On top of a towed radar, a control board stands on an aluminium plate. This part covers the board. Datum: the radar's pivot line; x to the rear, y to the right, z from the case's lower edge.

- Plate: 3 mm thick, from x = -118 to 104 and ±71 mm wide, with holes at x = -65 and 88, y = ±55. Tapping screws 3.5 x 38 mm pass through them into posts below and hold plate and case together.
- A 3 mm foam gasket between case and plate must stop at 2 mm.
- Board: x = -60 to 10, y = ±46. Its plugs and leads reach up to z = 26.5 mm.
- In the right wall, 14 mm up: an M16 lead socket at x = 19 and an M12 vent at x = -20. In the left wall: a 5 mm lamp at x = 50, 10 mm up.
- Rain, salt spray and sun.
- Ten a year.

The case keeps out water and carries no load beyond its screws, so 2.5 mm walls of PA12 are enough. Powder printing needs no mould and forms bosses, wells and side holes in one go.

At 30 mm high it leaves 27.5 mm under the roof for leads. The plan is 173 x 130 mm, which puts the screws 10 mm inside the edges and leaves plate bare all round to give off heat.

A 5.5 mm rim bears on the gasket, and each 17 mm boss adds foam round its screw. Pads 2 mm proud land on the plate, so tightening cannot crush the foam.

The screws must reach through case, gap and plate. Sinking their heads 8 mm leaves 11 mm of thread in the posts below. The side holes are 16.4, 12.4 and 5.1 mm, each just clear of its fitting.

CAD program (CadQuery, mm):

```python
"""Module case."""

import cadquery as cq

SIDES = (-1, 1)
SOCKET_THREAD = 16
WALL = 2.5
GASKET_GAP = 2
LANDING = 7.5
MODULE_X = 11.5
MODULE_SIZE = (173, 130, 30)
MODULE_SCREWS = [(MODULE_X + a * 76.5, b * 55) for a in SIDES for b in SIDES]
MODULE_R = 5
MODULE_RIM = 5.5
MODULE_BOSS = 17
MODULE_WELL = 8
MODULE_WAY = 19
MODULE_SOCKET_Z = 14
MODULE_VENT_X = -20
LED_AT = (50, 10)


def oblong(size, r, z, height, places):
    """Upright blocks with rounded corners, standing on z."""
    return (
        cq.Workplane("XY", origin=(0, 0, z))
        .pushPoints(places)
        .rect(*size)
        .extrude(height)
        .edges("|Z")
        .fillet(r)
    )


def inset(size, r, by, z, height):
    return oblong((size[0] - 2 * by, size[1] - 2 * by), max(r - by, 2), z, height, [(MODULE_X, 0)])


size, height = MODULE_SIZE[:2], MODULE_SIZE[2]

case = (
    oblong(size, MODULE_R, 0, height, [(MODULE_X, 0)])
    .faces(">Z")
    .edges()
    .fillet(3)
    .cut(inset(size, MODULE_R, WALL, WALL, height - 2 * WALL))
    .cut(inset(size, MODULE_R, MODULE_RIM, 0, WALL))
)

bosses = oblong((MODULE_BOSS, MODULE_BOSS), 5.5, 0, height - 2, MODULE_SCREWS)
landings = cq.Workplane("XY").pushPoints(MODULE_SCREWS).circle(LANDING / 2).extrude(-GASKET_GAP)
case = (
    case.union(bosses)
    .union(landings)
    .faces(">Z")
    .workplane(origin=(0, 0, 0))
    .pushPoints(MODULE_SCREWS)
    .cboreHole(4, 8, MODULE_WELL)
)

back = cq.Workplane("XZ", origin=(0, size[1] / 2, 0))
socket = back.center(MODULE_WAY, MODULE_SOCKET_Z).circle((SOCKET_THREAD + 0.4) / 2).extrude(WALL)
vent = back.center(MODULE_VENT_X, MODULE_SOCKET_Z).circle(12.4 / 2).extrude(WALL)
led = (
    cq.Workplane("XZ", origin=(0, -size[1] / 2 + WALL, 0))
    .center(*LED_AT)
    .circle(5.1 / 2)
    .extrude(WALL)
)

result = case.cut(socket).cut(vent).cut(led)
```
